Under a cart, a rocking beam swings 1.5 degrees each way on a fixed 25 mm pin and carries up to 12 kN. This part joins the beam to the two plain bushes that run on the pin. The beam is a steel box section 40 wide, 80 high and 6 in the wall, bored through at 45 across its width. Centred on it, two hanger plates stand 138 apart inside. Each bush is pressed in from its end: 32 outside, 25 long, with a collar 43 across and 3.5 thick that runs against the hanger. About 1 mm of end play is wanted in all. Both bushes must line up, and grease must have room between them. Sixty a year, in wet and dirt.

The length follows from the hangers: 138, less two 3.5 collars and 1 of play, leaves 130. Using all of it sets the bushes as far apart as they will go, with an 80 mm grease chamber between them.

Outside it is 44.8, to slide into the beam's 45 hole before welding, and the finished bore is 32. The 6.4 wall is ample: each bush brings 6 kN at 32.5 from the beam's face, which bends the sleeve to about 30 N/mm².

I turn it from S355 bar, which welds well to the beam. Welding would pull a finished bore out of round, so it goes in with the bore undersize and is bored to 32 afterwards, for both bushes in line. Chamfers of 0.5 lead the bushes in.

The model, in OpenSCAD:

```openscad
// Pivot sleeve.

$fn = 96;

HANGER_SPAN = 162;
HANGER_T = 12;
SLEEVE_D = 45;
SLEEVE_BORE = 32;
PIVOT_COLLAR = 3.5;
PIVOT_PLAY = 1;
SLEEVE_L = HANGER_SPAN - 2 * (HANGER_T + PIVOT_COLLAR) - PIVOT_PLAY;
CHAMFER = 0.5;


module pivot_sleeve() {
    end = SLEEVE_L / 2;
    inner = SLEEVE_BORE / 2;
    outer = (SLEEVE_D - 0.2) / 2;

    rotate_extrude()
        polygon([
            [inner + CHAMFER, -end],
            [outer - CHAMFER, -end],
            [outer, -end + CHAMFER],
            [outer, end - CHAMFER],
            [outer - CHAMFER, end],
            [inner + CHAMFER, end],
            [inner, end - CHAMFER],
            [inner, -end + CHAMFER]
        ]);
}


pivot_sleeve();
```
